Four of these members tie the two sides of a carrier's lower frame together, beside plate ribs that share the work. Each is welded between the webs of two outer rails, 1,070.5 mm apart at the member's mid-height; the webs lean outward by 1.2 degrees toward the top. On the way it passes through two inner rails, 601 mm apart between their webs, in openings 40.2 mm square with 10 mm corners. A battery of 286 kg rests on three of these members and a like tube that is drilled for pumps: 0.7 kN each, or 2.1 kN over bumps at 3 g. The fourth, at the rear, lies in slots 40.2 mm high in two gearbox ears, whose load goes mostly into the ribs. Bilge water may stand around them. At 50 vehicles a year, 200 are needed.

The openings call for a 40 mm square section. I use S355 tube with a 5 mm wall, which welds to the rails and needs no work but sawing. Openings of 40.2 mm are too tight for stock tube, though: EN 10219 lets it be 40.5 mm wide, 0.3 mm more than the opening, and its corners as sharp as 8 mm, which jam in corners of 10 mm. So I ask the designer of the inner rails and the gearbox ears for openings 41 mm square with 8 mm corners, and for slots 41 mm high with the same corners and their closed ends 0.4 mm farther forward. A plate rib stands against one side of each tube, 20 mm from the opening's middle; the widest tube then reaches 20.5 mm the other way, which 41 mm just allows. The welds bridge the gap. Rails and ears mustn't be cut before they have this; the tube stays 40 mm.

With 2.1 kN spread over the 601 mm between the inner rails, the bending moment is 0.16 kN m. The section modulus is about 6,100 mm³, so the stress is about 26 MPa. That leaves most of the strength for holding the frame's sides in line.

The tube is 1,070.3 mm long at mid-height, with 0.1 mm of room at each end. Both ends are sawn at 1.2 degrees to match the webs. A square cut would leave a wedge of 0.8 mm over the tube's height, which the weld would have to fill.

The model, in build123d:

```python
"""Cross tube."""

import math
from build123d import *

TUBE_WALL = 3
WALL_X = 551
SIDE_DRAFT = 1.2
SKID_T = 5
TUB_T = 6.4
TYRE_R = 381
STACK_X = 353
STACK = 51
TEETH_IN = 14
CHAIN_X = [STACK_X + k * STACK + TEETH_IN for k in range(3)]
RAIL_T = 4
CROSS = 40
CROSS_WALL = 5
CROSS_Z = 365
SLIDER_SCREW = 15
SLIDER_X = CHAIN_X[1]
PUMP_X = 366


def tan(angle):
    return math.tan(math.radians(angle))


def both(values):
    return [s * v for v in values for s in (-1, 1)]


def corners(points, inset=0):
    """Each corner (x, y[, size]) of a loop as one point, a chamfer's two (size < 0) or an arc's three; inset moves the loop to its left."""
    out = []
    for k, (x, y, *size) in enumerate(points):
        p = Vector(x, y)
        a, b = (p - Vector(*points[k - 1][:2])).normalized(), (Vector(*points[(k + 1) % len(points)][:2]) - p).normalized()
        turn, left = math.atan2(a.cross(b).Z, a.dot(b)), Vector(-(a + b).Y, (a + b).X).normalized()
        p += left * (inset / math.cos(turn / 2))
        if size and size[0] > 0:
            r = size[0] - math.copysign(1, turn) * inset
            reach = r * abs(math.tan(turn / 2))
            out.append([p - a * reach, p + left * math.copysign(r / math.cos(turn / 2) - r, turn), p + b * reach])
        else:
            out.append([p + a * size[0], p - b * size[0]] if size and size[0] else [p])
    return out


def face_of(runs):
    """The face inside a loop of points, lines (two points) and arcs (three)."""
    edges = []
    for run, following in zip(runs, runs[1:] + runs[:1]):
        if len(run) > 1:
            edges.append(Edge.make_three_point_arc(*run) if len(run) == 3 else Edge.make_line(*run))
        if (Vector(following[0]) - Vector(run[-1])).length > 1e-6:
            edges.append(Edge.make_line(run[-1], following[0]))
    face = Face(Wire(edges))
    return face if face.normal_at().Z > 0 else -face


def outline(points, inset=0):
    return face_of(corners(points, inset))


def mirrored(half):
    return half + [(-x, *rest) for x, *rest in reversed(half)]


def box_tube(w, h, wall=TUBE_WALL):
    with BuildSketch(mode=Mode.PRIVATE) as section:
        RectangleRounded(w, h, 2 * wall)
        RectangleRounded(w - 2 * wall, h - 2 * wall, wall, mode=Mode.SUBTRACT)
    return section.sketch


def wall_x(z):
    return WALL_X + (z - TYRE_R) * tan(SIDE_DRAFT)


WEB_IN = SKID_T + TUB_T + RAIL_T  # from the hull's outside to the inside of the outer rail's web
CROSS_HALF = wall_x(CROSS_Z) - WEB_IN - 0.1
PUMP_SCREWS = both([PUMP_X - 12, PUMP_X + 12])
SLIDER_SCREWS = both([SLIDER_X + x for x in both([SLIDER_SCREW])])
pumps = False
sliders = False

with BuildPart() as tube:
    extrude(Plane.YZ * box_tube(CROSS, CROSS, CROSS_WALL), WALL_X, both=True)
    with BuildSketch(Plane.XZ):
        add(outline(mirrored([(CROSS_HALF + z * tan(SIDE_DRAFT), z) for z in both([CROSS])])))
    extrude(amount=CROSS, both=True, mode=Mode.INTERSECT)
    if pumps:
        with Locations([Plane.XZ.offset(CROSS / 2) * Pos(x, 0) for x in PUMP_SCREWS]):
            Hole(2.5, CROSS_WALL + 2)
    if sliders:
        with Locations([(x, 0, CROSS / 2) for x in SLIDER_SCREWS]):
            Hole(3, CROSS_WALL + 2)

result = tube.part
```
